A robot arm in a clinic has three large joints, each with a stack of circuit boards at its rear. This part closes the joint over them. Heights are measured along the joint's axis from its mounting face.

- The joint's skin is round and slightly bellied: 120 mm across at height 74, narrowing to 113 mm at 148. The part continues it.
- It is bonded to a trim band along a flat seam, tilted 22° and crossing the axis at height 120.5.
- Three M3 threaded spacers end at height 140.8, on a 94 mm circle, 120° apart, one of them on the side where the seam is lowest. They take M3x6 cap screws.
- Wire loops reach up to height 143.
- It is wiped with disinfectant and must come off for service.
- 300 are needed a year.

The same shape is needed 300 times a year and shows on the outside, so an injection mould is justified. PC-ABS in its final colour needs no paint.

The side wall is 2.5 mm. The crown is 3 mm thick at its rim and 2.2 mm under the badge, and its inside lies at height 151, 8 mm above the wires. Above height 74 the skin only narrows, so the cap leaves the mould along the joint's axis without side cores.

The spacers end well below the crown. Three wells therefore sink from the outside to meet them, each with a 2 mm floor under the screw head. The wells are 6.2 mm wide at the bottom for a 5.5 mm head and open by about 1° for draft. Their walls are about 1.6 mm, thinner than the skin, to limit sink marks. A shallow round recess, 0.8 mm deep, takes a badge on the crown.

CAD program (CadQuery, mm):

```python
"""Large cap."""

import cadquery as cq


class Large:
    """Base, shoulder and elbow joint, size 25. Z runs from the mounting face to the cap, X to the side port; sizes in _r are radii."""
    skin = ((58, 14), (60, 74), (56.5, 148))
    band_z, top_z, badge_r = 120.5, 154, 41
    # Brake, encoders and boards
    floor_z, pillar_r, top_spacer = 90, 47, 16


CLEAR = {3: 3.4}
BAND_SLANT = 22
CAP_WALL = 2.5
PILLAR_ANGLE = 60
BOARD_T, SPACERS = 1.6, (16, 6, 8)
BOARD_Z = [sum(SPACERS[:k + 1]) + k * BOARD_T for k in range(3)]


def pillars(s, z, solid):
    """The solid repeated at the three pillars, with its foot at height z."""
    return (
        cq.Workplane("XY", origin=(0, 0, z))
        .polarArray(s.pillar_r, PILLAR_ANGLE, 360, 3)
        .eachpoint(lambda loc: solid.moved(loc), True)
    )


def rounded_corner(belly, corner, end, r):
    """Start, middle and end of the arc that rounds the corner between the belly and the line to end."""
    centre, belly_r = belly.arcCenter(), belly.radius()
    along = (end - corner).normalized()
    inward = cq.Vector(-along.y, along.x)
    offset = corner + inward * r - centre
    reach = offset.dot(along)
    t = -reach - (reach**2 - offset.dot(offset) + (belly_r - r)**2)**0.5
    middle = corner + inward * r + along * t
    on_belly = centre + (middle - centre).normalized() * belly_r
    on_line = corner + along * t
    outward = (on_belly + on_line - middle * 2).normalized()
    return on_belly, middle + outward * r, on_line


def barrel(s, inset=0.0):
    """The slightly bellied skin that housing, trim band and cap share."""
    (r0, z0), (r1, z1), (r2, z2) = s.skin
    low, high = (r0 - inset - 12 * 2.2 * (r1 - r0) / (z1 - z0), z0 - 12), (r2 - inset, z2 - inset)
    middle = (r1 - inset, z1)
    top = s.top_z - 1.2 * inset
    belly = cq.Edge.makeThreePointArc(cq.Vector(*low), cq.Vector(*middle), cq.Vector(*high))
    start, halfway, end = rounded_corner(belly, cq.Vector(*high), cq.Vector(s.badge_r + 2, top), 3.5 - inset)
    return (
        cq.Workplane("XZ")
        .moveTo(*low)
        .threePointArc(middle, (start.x, start.y))
        .threePointArc((halfway.x, halfway.y), (end.x, end.y))
        .lineTo(s.badge_r + 2, top)
        .lineTo(0, top)
        .lineTo(0, low[1])
        .close()
        .revolve(360, (0, 0, 0), (0, 1, 0))
        .rotate((0, 0, 0), (0, 0, 1), 180)
    )


def cap_foot(s):
    return s.floor_z + BOARD_Z[2] + BOARD_T + s.top_spacer


def cap_outside(s):
    badge = (
        cq.Workplane("XZ")
        .polyline([(0, s.top_z - 0.8), (s.badge_r - 0.8, s.top_z - 0.8), (s.badge_r + 1, s.top_z + 1), (0, s.top_z + 1)])
        .close()
        .revolve(360, (0, 0, 0), (0, 1, 0))
    )
    return (
        barrel(s)
        .cut(badge)
        .cut(pillars(s, cap_foot(s) + 2, cq.Solid.makeCone(3.1, 3.35, 14)))
        .cut(pillars(s, cap_foot(s), cq.Solid.makeCylinder(CLEAR[3] / 2, 2)))
    )


def cap_inside(s):
    return barrel(s, CAP_WALL).cut(pillars(s, cap_foot(s), cq.Solid.makeCone(4.7, 4.95, 14)))


s = Large

above_band = (
    cq.Workplane("XY")
    .box(300, 300, 150, centered=(True, True, False))
    .rotate((0, 0, 0), (0, 1, 0), -BAND_SLANT)
    .translate((0, 0, s.band_z))
)

result = cap_outside(s).cut(cap_inside(s)).intersect(above_band)
```
